Two jobs meet in this ring at the top of a micro servo: it is the output shaft's upper bearing, and it stops the shaft 95 degrees either side of centre. Heights start at the top face of the output wheel. The ring fits a 6.95 mm seat from 0.1 to 1.6 mm, where two ribs 1.06 mm wide reach in to a radius of 2.64 mm at 155 and 205 degrees; the shaft is 4.0 mm across up to 0.9 mm and ground to 3.9 mm above, and its stop lug, centred on 0 degrees, is 30 degrees wide, 2.8 mm in radius and 0.9 mm high. Expect 37 N sideways and 0.098 N m on the stop, at worst 62 N and 0.165 N m, and a shaft that can sink by 0.1 mm; 100,000 rings a year.

The stop decides the material. The lug bears on a face 0.75 mm wide and 0.8 mm high at a mean radius of 2.43 mm, so 98 mN m gives 40 N and 67 MPa. Glass-filled PBT crushes at about 130 MPa. With the shaft sunk by 0.1 mm, 165 mN m reaches that limit, so the worst case has no margin.

The lug's way is 0.9 mm deep, 2.9 mm in radius and 220 degrees long: 190 of travel plus the lug's own 30. Above it, 0.6 mm of the 1.5 mm height remains as the bearing, at 37 / (3.9 × 0.6) = 16 MPa, or 27 at worst.

The bore is 3.93 mm. That is closer than ordinary moulding holds, so the core is lapped to size after the first shots. The 7.0 mm outside presses into the seat, and two keyways pass the stop torque to the ribs. The gate sits in a dimple between the keyways, so the melt fronts meet far from both stop faces.

The model, in CadQuery:

```python
"""Output collar. z = 0 is its underside, 0.1 mm above the top face of the output wheel."""

import cadquery as cq

FUNNEL = 0.3
PLAY = 0.1  # added to the shoulder's diameter and to the lug's radius
SPLINE_D = 3.9
JOURNAL_D, JOURNAL_PLAY, SHOULDER_D = SPLINE_D, 0.03, 4.0  # the ground journal runs in the collar, at 16 MPa in a stall
LUG_R, LUG_H, LUG_ANGLE = 2.8, 0.9, 15  # stop lug
TRAVEL, OVERTRAVEL = 90, 5  # commanded each way from the centre, and on to the stop
COLLAR_D = 7.0
COLLAR_T = 1.5
KEY_ANGLES = (155, 205)
KEY_W = 1.1
KEY_DEEP = 0.9
GATE_R, GATE_D, GATE_DEEP = 2.6, 0.8, 0.4  # dimple between the keyways


def sector(r, high, half_angle):
    """A slice of a disc about +x, standing on z = 0."""
    return (
        cq.Workplane("XZ")
        .rect(r, high, centered=False)
        .revolve(2 * half_angle, (0, 0, 0), (0, 1, 0))
        .rotate((0, 0, 0), (0, 0, 1), -half_angle)
    )


def output_collar_skin():
    skin = cq.Workplane("XY").circle(COLLAR_D / 2).extrude(COLLAR_T).faces(">Z").edges().fillet(FUNNEL)
    for angle in KEY_ANGLES:
        keyway = (
            cq.Workplane("XY")
            .box(2 * KEY_DEEP, KEY_W, COLLAR_T, centered=(True, True, False))
            .translate((COLLAR_D / 2, 0, 0))
            .rotate((0, 0, 0), (0, 0, 1), angle)
        )
        skin = skin.cut(keyway)
    return (
        skin.faces(">Z")
        .workplane(origin=(0, 0, COLLAR_T))
        .pushPoints([(-GATE_R, 0)])
        .circle(GATE_D / 2)
        .cutBlind(-GATE_DEEP)
    )


collar = output_collar_skin().faces("<Z").workplane(origin=(0, 0, 0)).hole(JOURNAL_D + JOURNAL_PLAY)
# room for the journal's shoulder and the stop lug's way
collar = collar.cut(cq.Workplane("XY").circle((SHOULDER_D + PLAY) / 2).extrude(LUG_H))
collar = collar.cut(sector(LUG_R + PLAY, LUG_H, TRAVEL + OVERTRAVEL + LUG_ANGLE))

result = collar
```
